For festival shows a table-top robot pounds rice dough in a mortar, with a wooden mallet of the traditional look. The handle exists; its head is to be designed.

- The handle is a 6 mm beech dowel, glued in. It crosses the head at a right angle and may stick out beyond it.
- At the blow the handle is level, its axis 162 mm above the floor.
- The mortar is 150 mm high and 160 mm across. The striking face must land at least 40 mm below the rim.
- The head is up to 270 mm from the robot's shoulder, whose servo should spend no more than 0.1 N m on holding it.
- The dough is damp and sticky.
- We make 2,000 mallets a year.

The face must be at least 162 - 110 = 52 mm below the handle. I make it 61, which puts the blow about 50 mm under the rim. Another 19 mm above the handle holds the dowel and gives the head its look, so it is 80 mm long.

Weight at 270 mm from the shoulder is costly, so the head is pine. It tapers from 26 mm at the top to 20 at the face: about 33 cm³, or 17 g at 0.5 g/cm³. Holding it takes 0.017 x 9.81 x 0.27 = 0.045 N m, less than half of what is allowed.

A plain taper is quick to turn from bar, small end outward, and is then parted off. The handle's hole is drilled across it in a jig. At 6.1 mm it leaves 0.05 all round for glue, and 9 mm of wood on either side. Both rims have a 1 mm chamfer, since a sharp edge in softwood would splinter into the dough.

The model, in FreeCAD:

```python
"""Mallet head."""

import FreeCAD as App
import Part
from FreeCAD import Vector

HANDLE_D = 6
GLUE = 0.05
MALLET_D = (26, 20)
MALLET_L = 80
MALLET_EYE = 19
MALLET_BREAK = 1

head = Part.makeCone(
    MALLET_D[1] / 2, MALLET_D[0] / 2, MALLET_L, Vector(0, 0, MALLET_EYE - MALLET_L)
)
rims = [e for e in head.Edges if isinstance(e.Curve, Part.Circle)]
head = head.makeChamfer(MALLET_BREAK, rims)
eye = Part.makeCylinder(
    HANDLE_D / 2 + GLUE, 2 * MALLET_D[0], Vector(-MALLET_D[0], 0, 0), Vector(1, 0, 0)
)
head = head.cut(eye)

result = head
Part.show(result)
```
